A road roller's drum turns on ball bearings on a fixed 20 mm axle, between two levers. This part fills the space between one bearing and its lever.

- Datum: the bearing's outer face. The lever's face is at 42 mm.
- It may touch only the bearing's inner ring, 20 mm bore and 27 mm across.
- A cap that turns with the drum surrounds it from 0 to 5 mm, with a 34 mm opening; the cap's screw heads reach 9 mm, on a 60 mm circle.
- The axle slides along the lever in use, in an open slot 20.3 mm wide, so the part must not be clamped.
- Sideways load: about 160 N.
- Wet grit comes from the road and must be kept from the cap's opening.
- Largest diameter: 100 mm.
- Needed: 40 a year.

Grit is the main problem, because the cap leaves an open ring round the axle. I turn the spacer with a flat-faced disc on it, 48 mm across, which laps the 34 mm opening by 7 mm all round. It stands from 6 to 9 mm from the bearing. That leaves 1 mm to the cap, and the 7 mm screw heads pass 2.5 mm outside its rim.

The disc stands still with the axle, so it throws nothing off and has to keep the grit out by standing close. Well clear of the screw heads, 19 mm from the bearing, it would leave 14 mm open all round between it and the cap, where grit from the road gets in. The drum's side play, 0.4 mm at each end, can open the 1 mm to 1.8 mm. Grit finer than that can still creep in with the wet, and is left to the bearing's own seal.

The sleeve is 26 mm outside, so it bears on the inner ring alone and passes the cap with 4 mm to spare all round. Its bore of 20.2 mm slides easily on the axle. At 41.6 mm long it leaves 0.4 mm to the lever, which lets the axle move and still limits the drum's side play.

The 160 N acts on some 210 mm² of sleeve, under 1 MPa. At the lever the slot leaves only some 63 mm² of the sleeve's end to bear, which makes 2.5 MPa, so strength decides nothing. Aluminium 6061 turns quickly from bar and stands the wet bare.

CAD program (CadQuery, mm):

```python
"""Roller spacer. Its disc stands still with the axle, 1 mm off the bearing's cap and inside the cap's screw heads, and covers the cap's opening."""

import cadquery as cq

LEVER_X = 368
ROLLER_L = 636

length = LEVER_X - ROLLER_L / 2 - 8.4
spacer = (
    cq.Workplane("XZ")
    .polyline([(10.1, 0), (13, 0), (13, 6), (24, 6), (24, 8), (23, 9), (13, 9), (13, length), (10.1, length)])
    .close()
    .revolve(360, (0, 0), (0, 1))
)

result = spacer
```
